This disposable body holds two reagents side by side for a hand-held multichannel pipette. We need 1,000,000 a year, at low cost.

- **Tips:** one straight row at 9 mm pitch, with 4 in one compartment, 8 in the other, or 12 across both. Outer centres are 27, 63 and 99 mm apart. Tips are 1 mm across at the end and 3.5 mm across 20 mm higher. Leave 0.5 mm lengthwise on each side at the floor.
- **Fill:** 15 mL on the 4-tip side, 35 mL on the other; no mixing at 6 degrees of tilt.
- **Residue:** 0.5 mL at most per side.
- **Bench:** stands steadily on a flat surface, within 165 x 95 x 32 mm.
- **Stacking:** five identical bodies within 65 mm, without jamming.
- **Loads:** 2 N down from the tips, 5 N finger squeeze.
- **Use:** leftovers poured out in a narrow stream, after the 4-tip side has been emptied by pipette; volumes judged by eye.
- **Exposure:** water, dilute ethanol, bleach, 0 to 60 °C, gamma at 40 kGy.
- **Mass:** 18 g at most.

Two liquids, no leaks and a low price point to a single skin, so I thermoform the body from 1.2 mm HIPS sheet, which averages 0.5 mm once drawn.

The divider is a hollow fold, 2 mm wide at its crest and 5.8 mm at the channel floor. It passes between the fourth and fifth tips with about 1 mm each side just above the floor; right on it, the root radius begins about 0.4 mm from the tip. The tip stops short of that line: its 1 mm end rests on the sides of the channel's 1.3 mm bottom radius, 1.3 - √(1.3² - 0.5²) = 0.1 mm up. There the 0.8 mm root radius has drawn back by √(0.8² - 0.7²) = 0.39 mm, so about 0.8 mm is free, against the 0.5 mm asked. Its crest is 5.8 mm above the 35 mL level, enough for 7.5 degrees of diagonal tilt. The floor falls 12 degrees to a 3 mm channel that gathers the last liquid under the tips.

The skin turns over at the rim into a tapered skirt with a flat foot flange. Ribs standing 1.5 mm proud of sunk panels stiffen it against fingers. Four leaning corner lugs stop the next body at about 7.4 mm, before the 5.5 degree walls wedge at 5.2 mm.

Diagonal notches make the pouring spouts. The divider's crest is 2 mm lower than these, so pouring with both sides wet would mix the leftovers: the 4-tip side is emptied by pipette first. Up to 0.5 mL may stay there and still run over, so bleach and ethanol must never share one body. Graduations are shallow shelves that slope toward the channel and drain.

The model, in build123d:

```python
"""Reservoir."""

from math import cos, radians, sin, tan
from build123d import *

LENGTH, WIDTH, HEIGHT, FLANGE_R = 146, 83, 28, 11
WALL = 0.5
SKIRT_L, SKIRT_W, SKIRT_DRAFT, END_DRAFT, POST_R = 127, 65.5, 8, 5.5, 3.5
PANEL_L, PANEL_W, RELIEF, FLANK = 89.5, 30, 1.5, 45
STEP_R, RIM_R, FOOT_R = 2, 1.4, 0.4
RIBS, RIB_PITCH, RIB_H, RIB_R, RIB_TAPER = 4, 21, 21, 7.5, 4  # the back wall's are the same
LUG_L, LUG_W, LUG_H, LUG_OUT = 8, 8.5, 7.5, 0.2
LUG_LEAN, LUG_DRAFT, LUG_CORNER_R, LUG_R = 7, 1, 2.5, 0.8
TROUGH_L, TROUGH_W, TROUGH_R, SIDE_DRAFT = 112, 48, 3, 10
FLOOR_SLOPE, FLOOR_R = 12, 1  # V floor
CHANNEL_Z, CHANNEL_W, CHANNEL_R, CHANNEL_DRAFT = 1, 3, 1.3, 30  # gathers the last drops
DIVIDER_X, DIVIDER_Z, CREST_R, ROOT_R = -20, 21.5, 1, 0.8
SPOUT_Z, SPOUT_SLOPE, SPOUT_R = 23.5, 50, 3.5
MARK_W, MARK_H, MARK_D, MARK_R, MARK_FALL, MARK_DRAFT = 3, 3, 0.35, 0.2, 3, 4
MARKS = [(17.5, 40, (4.9, 5.8, 9.2)), (-37, 15, (5.1, 8))]
CORNERS = [(1, 1), (-1, 1), (-1, -1), (1, -1)]


def slope(degrees):
    return tan(radians(degrees))


CHANNEL_APEX = CHANNEL_Z + CHANNEL_R - CHANNEL_R / sin(radians(CHANNEL_DRAFT))
CHANNEL_LIP = CHANNEL_APEX + CHANNEL_W / 2 / slope(CHANNEL_DRAFT)


def floor_y(z):
    """Half the width of the V floor at a level."""
    return CHANNEL_W / 2 + (z - CHANNEL_LIP) / slope(FLOOR_SLOPE)


def mark_at(z):
    """Y and Z of a graduation's inner corner, sunk into the floor or the wall at a level."""
    y, angle = min((floor_y(z), FLOOR_SLOPE), (TROUGH_W / 2 - (HEIGHT - z) * slope(SIDE_DRAFT), 90 - SIDE_DRAFT))
    return y + MARK_D * sin(radians(angle)), z - MARK_D * cos(radians(angle))


def creases(part, below=HEIGHT + 1):
    """The edges that are still sharp, between the flange and a level."""
    normals = {}
    for face in part.faces():
        for edge in face.edges():
            normals.setdefault(edge, []).append(face.normal_at(edge @ 0.5))
    return [edge for edge, n in normals.items() if WALL < (edge @ 0.5).Z < below and n[0].get_angle(n[-1]) > 5]


def rib(t):
    """An arched rib, lying on its wall."""
    with BuildPart() as arch:
        with BuildSketch():
            with BuildLine():
                top = CenterArc((0, RIB_H - RIB_R), RIB_R - t * slope(FLANK / 2), RIB_TAPER, 180 - 2 * RIB_TAPER)
                foot = (top @ 0).X + ((top @ 0).Y + RIB_R) * slope(RIB_TAPER)
                Polyline(top @ 1, (-foot, -RIB_R), (foot, -RIB_R), top @ 0)
            make_face()
        extrude(amount=RELIEF, taper=90 - FLANK)
    return arch.part


def lug(t):
    """A stacking lug that leans toward +Y."""
    with BuildPart() as step:
        with BuildSketch():
            Rectangle(LUG_L - 2 * t, LUG_W - 2 * t)
        extrude(amount=LUG_H - t)
        draft(step.faces().filter_by(Plane.XY, reverse=True).sort_by(Axis.Y)[:-1], Plane.XY, LUG_DRAFT)
        draft(step.faces().sort_by(Axis.Y)[-1], Plane.XY, -LUG_LEAN)
        fillet(step.edges().group_by(Axis.Z)[1], LUG_CORNER_R - t)
        fillet(step.edges().group_by(Axis.Z)[-1], LUG_R - t)
    return step.part


def skirt(t):
    """The drafted block with its corner posts, ribs and lugs."""
    x, y = SKIRT_L / 2 - t, SKIRT_W / 2 - t
    with BuildPart() as block:
        with BuildSketch():
            Rectangle(2 * x, 2 * y)
            for turn, out, span in ((90, y, PANEL_L), (0, x, PANEL_W)):
                mouth = span + 2 * (RELIEF / slope(FLANK) + t * slope(FLANK / 2))
                with PolarLocations(out - RELIEF / 2, 2, turn):
                    Trapezoid(mouth, RELIEF, FLANK, rotation=90, mode=Mode.SUBTRACT)
        extrude(amount=HEIGHT - t)
        draft(block.faces().filter_by(lambda f: abs(f.center().X) > x - 2 * RELIEF), Plane.XY, END_DRAFT)
        draft(block.faces().filter_by(lambda f: abs(f.center().Y) > y - 2 * RELIEF), Plane.XY, SKIRT_DRAFT)
        fillet(block.edges().group_by(Axis.Z)[1].sort_by_distance((0, 0, 0))[-4:], POST_R - t)
        # A row of ribs on each long wall, and one rib on each end.
        row = [Pos((i - (RIBS - 1) / 2) * RIB_PITCH, RELIEF - y) * Rot(X=90 - SKIRT_DRAFT) for i in range(RIBS)]
        end = Rot(Z=90) * Pos(0, RELIEF - x) * Rot(X=90 - END_DRAFT)
        with Locations([Rot(Z=turn) * place for turn in (0, 180) for place in (*row, end)]):
            add(rib(t))
        split(bisect_by=Plane.XY)
        fillet(creases(block.part, HEIGHT - 1), STEP_R)
        lug_x, lug_y = (SKIRT_L - LUG_L) / 2 + LUG_OUT, (SKIRT_W - LUG_W) / 2 + LUG_OUT
        with Locations([Pos(i * lug_x, j * lug_y) * Rot(Z=90 - 90 * j) for i, j in CORNERS]):
            add(lug(t))
        fillet(creases(block.part, HEIGHT - 1), ROOT_R + t)
    return block.part


def trough(t):
    """The room for the liquid: steep walls over a V floor with a channel."""
    rim = Plane.XY.offset(HEIGHT)
    with BuildPart() as room:
        with BuildSketch(rim):
            Rectangle(TROUGH_L + 2 * t, TROUGH_W + 2 * t)
        extrude(amount=-HEIGHT)
        draft(room.faces().filter_by(Axis.X), rim, -END_DRAFT)
        draft(room.faces().filter_by(Axis.Y), rim, -SIDE_DRAFT)
        fillet(room.edges().group_by(Axis.Z)[1], TROUGH_R + t)
        with BuildSketch(Plane.YZ) as vee:
            half = [(CHANNEL_W / 2, CHANNEL_LIP), (floor_y(HEIGHT), HEIGHT)]
            Polygon((0, CHANNEL_APEX), *half, *[(-y, z) for y, z in half[::-1]], align=None)
            fillet(vee.vertices().group_by(Axis.Y)[0], CHANNEL_R)
            fillet(vee.vertices().group_by(Axis.Y)[-2], FLOOR_R)
            offset(amount=t)
        extrude(amount=LENGTH, both=True, mode=Mode.INTERSECT)
        fillet(creases(room.part, DIVIDER_Z), FLOOR_R + t)
    return room.part


def divider(t):
    """The fold across the trough, with its round crest."""
    with BuildPart() as fold:
        with BuildSketch(Plane.XZ):
            with BuildLine():
                crest = CenterArc((0, DIVIDER_Z - CREST_R), CREST_R - t, END_DRAFT, 180 - 2 * END_DRAFT)
                foot = (crest @ 0).X + (crest @ 0).Y * slope(END_DRAFT)
                Polyline(crest @ 1, (-foot, 0), (foot, 0), crest @ 0)
            make_face()
        extrude(amount=TROUGH_W / 2, both=True)
    return fold.part


def spout(t):
    """A V notch with a round bottom, along Y."""
    apex = SPOUT_Z + SPOUT_R - (SPOUT_R + t) / cos(radians(SPOUT_SLOPE))
    half = (HEIGHT + 1 - apex) / slope(SPOUT_SLOPE)
    with BuildPart() as notch:
        with BuildSketch(Plane.XZ) as vee:
            Polygon((0, apex), (half, HEIGHT + 1), (-half, HEIGHT + 1), align=None)
            fillet(vee.vertices().sort_by(Axis.Y)[0], SPOUT_R + t)
        extrude(amount=2 * half, both=True)
    return notch.part


def mark(length, t):
    """The room over a graduation's shelf, with its inner corner along X."""
    grow = 2 * t * slope(45 - MARK_DRAFT / 2)
    with BuildPart() as shelf:
        with BuildSketch(Plane.XY.offset(-t)), Locations((0, -MARK_W / 2)):
            SlotOverall(length + grow, MARK_W + grow)
        extrude(amount=MARK_H + t, taper=-MARK_DRAFT)
        fillet(shelf.edges().group_by(Axis.Z)[0], MARK_R + t)
    return shelf.part


def form(t):
    """All that lies under the formed sheet's face at depth t, on a plate; form(WALL) is the top of the forming tool."""
    with BuildPart() as body:
        add(skirt(t))
        add(trough(t), mode=Mode.SUBTRACT)
        # A spout runs diagonally through each corner; its shoulders and then the whole rim are rounded.
        with Locations([Pos(i * TROUGH_L / 2, j * TROUGH_W / 2) * Rot(Z=-45 * i * j) for i, j in CORNERS]):
            add(spout(t), mode=Mode.SUBTRACT)
        diagonal = body.edges().group_by(Axis.Z)[-1].filter_by(lambda e: abs(abs((e % 0.5).X) - abs((e % 0.5).Y)) < 0.01)
        fillet(diagonal.sort_by(SortBy.LENGTH)[-8:], SPOUT_R - t)
        fillet(creases(body.part), RIM_R - t)
        with Locations((DIVIDER_X, 0)):
            add(divider(t))
        fillet(creases(body.part), ROOT_R + t)
        with BuildSketch(Plane.XY.offset(WALL - t)):  # flange
            RectangleRounded(LENGTH - 2 * t, WIDTH - 2 * t, FLANGE_R - t)
        extrude(amount=-WALL)
        fillet(body.faces().filter_by(Plane.XY).sort_by(Axis.Z)[1].inner_wires()[0].edges(), FOOT_R + t)
        # Graduations, on the far side.
        for x, length, levels in MARKS:
            with Locations([Pos(x, *mark_at(z)) * Rot(X=MARK_FALL) for z in levels]):
                add(mark(length, t), mode=Mode.SUBTRACT)
    return body.part


with BuildPart() as reservoir:
    add(form(0))
    add(form(WALL), mode=Mode.SUBTRACT)

result = reservoir.part
```
